Between the two decks of a quadcopter arm, 15 mm apart, an upright wall has to hold the decks together and pass up to 6 N of rotor thrust at each end upward into a side plate. Measured from the arm's middle, both decks are 2 mm thick and have slots for it, 11.94 mm long, 0.05 mm wider than the lot's thickest sheet and centred at ±21 mm; the side plates' faces are at ±40.5 and ±42.5 mm, and where the wall meets them their lower edges stand 6 mm above the lower deck. Motor wires cross the wall at its middle, and 1,000 walls are needed a year.

The wall must be stiff in its own plane and cheap at this volume, so it is a flat plate routed from 2 mm PA6 sheet.

Two 12 mm tabs on each long edge press into the decks with 0.06 mm of grip. Small reliefs at their roots let the edges seat flat. At each end a nose 6 mm high reaches to 42.5 mm, right under the side plate. Inside its rounded tip it bears on 1.6 × 2 mm, so 6 N gives 1.9 MPa. Above the nose the wall stops at 40.2 mm, 0.3 mm short of the plate, so the ends don't bind.

In the middle the top edge dips to 5 mm above the lower deck, which leaves 10 mm of height for the wires. Two 14 × 7 mm windows at ±24 mm save mass and leave at least 3 mm of web above and below.

CAD program (CadQuery, mm):

```python
"""Middle web. The upright wall between an arm's two decks; x = 0 is the arm's middle, and y = 0 is the wall's lower edge."""

import math
import cadquery as cq

T = 2  # black nylon sheet. Stock runs up to 0.26 over: it is sorted into lots, and each lot is cut with its thickest reading here
RELIEF = 0.85  # radius in the corners of the reliefs, at the tabs' roots and above the noses
NOTCH = (1.8, 1)  # relief on each side of a tab's root
LEAD_IN, MOUTH = 0.4, 0.3  # radius on the corners of tabs and noses, and the gap between the wall's ends and the side plates
LONG_TAB = 12
ARM_GAP = 15
WEB_TAB_Y = 21
WEB_SADDLE = [(6, 5, 4), (11, ARM_GAP, 1)]  # where wires cross the middle web
MIDDLE_WINDOW, MIDDLE_WINDOW_PITCH = (14, 7), 48
WEB_NOSE = (3.2, 6)  # the second is the noses' height; the first is not used here
SIDE_Y = 41.5
SIDE_IN = SIDE_Y - T / 2
SIDES = (1, -1)


def flipped(corners, sx=1, sy=1):
    return [(sx * x, sy * y, r) for x, y, r in corners]


def both_x(half):
    """The half outline and its mirror image in x."""
    return half + [c for c in flipped(half, sx=-1)[::-1] if c[0]]


def tab_up(x, y, length, height, tip=LEAD_IN):
    """The corners of a tab and its two reliefs on a level edge, toward +x."""
    root = y - math.copysign(NOTCH[1], height)
    half = [(length / 2, y + height, tip), (length / 2, root, RELIEF), (length / 2 + NOTCH[0], root, RELIEF), (length / 2 + NOTCH[0], y, 0)]
    return [(x + u, v, r) for u, v, r in flipped(half, sx=-1)[::-1] + half]


def plate(corners):
    """A sheet with its outline through the corners, each rounded by its radius."""
    body = cq.Workplane("XY").polyline([(x, y) for x, y, _ in corners]).close().extrude(T)
    for radius in sorted({r for *_, r in corners if r}):
        middles = [cq.Vector(x, y, T / 2) for x, y, r in corners if r == radius]
        body = (
            body.edges("|Z")
            .filter(lambda e: any((e.Center() - m).Length < 1e-3 for m in middles))
            .fillet(radius)
        )
    return body


def nose(x, y, reach):
    """The corners of a web's end at x, from its top to its lower edge y, with the nose that lies under the side plate."""
    top = y + WEB_NOSE[1]
    return [(x, y + ARM_GAP, 1), (x, top + NOTCH[0], 0), (x - NOTCH[1], top + NOTCH[0], RELIEF), (x - NOTCH[1], top, RELIEF),
            (x + reach, top, LEAD_IN), (x + reach, y, LEAD_IN)]


half = [*WEB_SADDLE, *tab_up(WEB_TAB_Y, ARM_GAP, LONG_TAB, T), *nose(SIDE_IN - MOUTH, 0, T + MOUTH), *tab_up(WEB_TAB_Y, 0, LONG_TAB, -T)[::-1]]
windows = (
    cq.Workplane("XY")
    .pushPoints([(s * MIDDLE_WINDOW_PITCH / 2, ARM_GAP / 2) for s in SIDES])
    .slot2D(*MIDDLE_WINDOW)
    .extrude(T)
)
web = plate(both_x(half)).cut(windows)

result = web
```
